The outboard end of a track's drive shaft needs a bearing support, fixed to the inside of the outer side plate. Make 600 a year.

The datum is the plate's inner face, on the shaft's axis.
- The plate is 8 mm thick, with a 16 mm centre bore and four countersunk holes for M5 screws on a 15 mm radius.
- The bearing is a sealed 6004: 42 mm outside, 12 mm wide, inner ring 27 mm outside. It lies from 9 to 21 mm inboard.
- Another bearing fixes the shaft lengthwise, so this one must be free to shift by about half a millimetre.
- The wheel's ribs turn round the support; keep within 80 mm diameter.
- Radial load is about 380 N, from belt pull and weight.

The support comes off with the plate when a track is serviced. Spray and grit get in.

Everything here is concentric, so the part is turned and bored from 6061 bar. It is 50 mm across, which leaves a 4 mm wall round the bearing and good clearance inside the ribs.

The bore is 42.01 mm, a sliding fit. It is 12.8 mm deep for a 12 mm bearing, which gives 0.8 mm of float. A ledge stops the outer ring, and a 37 mm recess behind it keeps the inner ring clear.

The end wall is 7 mm thick and tapped M5 in four places, so a 14 mm countersunk screw through the 8 mm plate finds 6 mm of thread. A 15.95 mm spigot, 6 mm long, enters the plate's 16 mm bore and centres the housing before the screws are tightened. A 10 mm hole runs through the spigot. Spray enters there, and without a drain it couldn't all run out: the hole's lower edge lies 5 mm below the axis and the inner ring's 13.5 mm below, so the bearing's seal would stand under 8.5 mm of water. A 3 mm drain is therefore drilled radially into the recess, 7.5 mm from the plate's inner face and in line with a screw. It lies from 6 to 9 mm inboard, just between the screw's tip and the bearing. The housing is fitted with the drain at the bottom, which its four evenly spaced screws allow on either track. The 380 N load gives only 380 / (42 × 12) = 0.8 MPa in the seat.

The model, in CadQuery:

```python
"""Outer housing. z = 0 is its open end, 21 mm inboard of the plate's inner face; z points outboard, along the shaft's axis."""

import cadquery as cq

EDGE = 0.5  # lead-in chamfer of turned pieces
H7 = 0.01
TRACK_Y = 270
FRAME_SPAN = 94
OUTER_Y = TRACK_Y + FRAME_SPAN / 2
CAP_BOLT_R = 15
CAP_PILOT = 16
PILOT_PLAY = 0.05
SHAFT_Y = 210
SHAFT_BEARING = 86
CAP_Y = SHAFT_Y + SHAFT_BEARING
CAP_FACE = OUTER_Y - CAP_Y
CAP_OUTSIDE, CAP_INSIDE = [(50, CAP_FACE), (CAP_PILOT - PILOT_PLAY, CAP_FACE + 6)], [(42 + H7, 12.8), (37, 14), (10, CAP_FACE + 6)]  # its 6004 bearing floats
DRAIN_D, DRAIN_Z = 3, CAP_FACE - 7.5  # between the bearing and the screw's tip


def contour(start, rows, inside=False):
    """(radius, z) along one side of a turned piece, with each outside corner chamfered."""
    way, points = -1 if inside else 1, []
    for k, (d, end) in enumerate(rows):
        steps = [way * (d - rows[j][0]) / 2 if 0 <= j < len(rows) else 9 for j in (k - 1, k + 1)]
        low, high = (EDGE if step > 1.2 else 0.2 if step > 0.4 else 0 for step in steps)
        points += [(d / 2 - way * low, start), (d / 2, start + low)] if low else [(d / 2, start)]
        points += [(d / 2, end - high), (d / 2 - way * high, end)] if high else [(d / 2, end)]
        start = end
    return points


def turned(start, outside, inside):
    """Revolves a stepped piece about z."""
    points = contour(start, outside) + contour(start, inside, True)[::-1]
    return cq.Workplane("XZ").polyline(points).close().revolve(360, (0, 0), (0, 1))


bolt_holes = cq.Workplane("XY").polarArray(CAP_BOLT_R, 0, 360, 4).circle(2.5).extrude(CAP_FACE + 6)

# the drain, fitted downward
drain = cq.Workplane("XZ", origin=(0, -CAP_BOLT_R, DRAIN_Z)).circle(DRAIN_D / 2).extrude(12)

housing = turned(0, CAP_OUTSIDE, CAP_INSIDE).cut(bolt_holes).cut(drain)

result = housing
```
